Design the pinion that takes a scraper lift's torque from its gearmotor to a 51-tooth, module 3 gear, 28 mm wide, on a shaft 102 mm away. Distances run from the motor's flange: the 19 mm motor shaft has a shoulder at 7 mm, ends at 49 mm and carries a 6 × 6 × 40 key and an M6 thread in its end; the gear lies between 20 and 48 mm; and a fixed bush of 35.05 mm bore, from 62 to 78 mm, can support the far end. The motor gives 120 N m, 180 at the peak, at about 10 rpm in a greased but damp space, and 80 pinions are made a year.

A 102 mm centre distance at module 3 leaves 17 teeth. At 180 N m the tooth force is 180 / 0.0255 = 7.1 kN, and bending at the tooth root about 280 MPa, so I choose 16MnCr5, case-hardened after hobbing. The teeth are 31 mm wide and overlap the gear by 1.5 mm at each end.

Overhung on the motor's shaft, the mesh would bend its 19 mm diameter to about 300 MPa. The pinion therefore continues into a 34.95 mm journal that runs in the bush.

The journal is bored to 26 mm. The retaining screw and a 25 mm washer go in through it, and the keyway broach runs out into it. The 19.02 mm bore ends 0.5 mm beyond the shaft, so the screw clamps the pinion against the shoulder. The 40 mm hub and the journal are both smaller than the 43.5 mm root circle, which lets the hob run out. Bore and journal are ground after hardening.

The model, in build123d:

```python
"""Lift pinion. From its hub on the motor's shaft to its journal in the fixed bush; the screw that holds it goes in through the journal.
z = 0 is the hub's end at the shaft's shoulder, 7 mm from the motor's flange, and z points away from the motor."""

import math
from build123d import *

SIDES = (1, -1)  # the two flanks of a tooth
MODULE = 3
PINION_TEETH = 17
BACKLASH = 0.2
PINION_W = 31
MOTOR_SHAFT = 19
MOTOR_SHAFT_L = 49
PINION_AT, PINION_HUB, JOURNAL_D, JOURNAL_BORE, JOURNAL_L = 7, 40, 34.95, 26, 28.5  # the pinion's journal runs in the fixed bush
PINION_BORE_L = MOTOR_SHAFT_L + 0.5 - PINION_AT
PINION_KEY = (6, 6, 40, 3.5)  # DIN 6885
LOW = (Align.CENTER, Align.CENTER, Align.MIN)


def outline(*corners):
    """A flat shape from its corners: (x, y), or (x, y, radius) for a round one."""
    twice_area = sum(a[0] * b[1] - a[1] * b[0] for a, b in zip(corners, corners[1:] + corners[:1]))
    with BuildSketch(mode=Mode.PRIVATE) as shape:
        Polygon(*[c[:2] for c in (corners if twice_area > 0 else corners[::-1])], align=None)
        for c in corners:
            if len(c) == 3:
                fillet(shape.vertices().sort_by_distance((c[0], c[1], 0))[0], c[2])
    return shape.sketch


def turned(*profile):
    """Revolves the half section (radius, z) about the z axis."""
    revolve(Plane.XZ * outline(*profile), Axis.Z)


def holes(plane, spots, d, depth):
    """Holes that enter at plane and run along its normal."""
    with Locations(*[plane * Pos(*spot) for spot in spots]):
        Cylinder(d / 2, depth, align=LOW, mode=Mode.SUBTRACT)


def involute_teeth(teeth):
    """Spur gear outline, 20 degrees, with a tooth on +x."""
    pitch = MODULE * teeth / 2
    base, root, tip = pitch * math.cos(math.radians(20)), pitch - 1.25 * MODULE, pitch + MODULE
    roll = lambda r: math.sqrt((r / base) ** 2 - 1) - math.acos(base / r)
    half = lambda r: (math.pi * MODULE / 2 - BACKLASH) / (2 * pitch) + roll(pitch) - roll(max(r, base))
    start = max(base, root)
    with BuildSketch(mode=Mode.PRIVATE) as shape:
        with BuildLine():
            for k in range(teeth):
                on = lambda r, s, n=0: Vector(r, 0).rotate(Axis.Z, math.degrees(s * half(r)) + 360 * (k + n) / teeth)
                for s in SIDES:
                    Spline(*[on(start + (tip - start) * f, s) for f in (0, 0.1, 0.3, 0.6, 1)])
                    if start > root:
                        Line(on(root, s), on(start, s))
                RadiusArc(on(tip, -1), on(tip, 1), -tip)
                RadiusArc(on(root, 1), on(root, -1, 1), -root)
        make_face()
    return shape.sketch


r, end = JOURNAL_D / 2, PINION_BORE_L + JOURNAL_L
with BuildPart() as pinion:
    Cylinder(PINION_HUB / 2, PINION_BORE_L - PINION_W, align=LOW)
    extrude(Plane.XY.offset(PINION_BORE_L - PINION_W) * involute_teeth(PINION_TEETH), PINION_W)
    turned((JOURNAL_BORE / 2, PINION_BORE_L), (r, PINION_BORE_L), (r, end - 1), (r - 1, end), (JOURNAL_BORE / 2, end))
    holes(Plane.XY, [(0, 0)], MOTOR_SHAFT + 0.02, PINION_BORE_L)
    Box(MOTOR_SHAFT / 2 + 2.8, PINION_KEY[0], PINION_BORE_L, align=(Align.MIN, Align.CENTER, Align.MIN), mode=Mode.SUBTRACT)

result = pinion.part
```
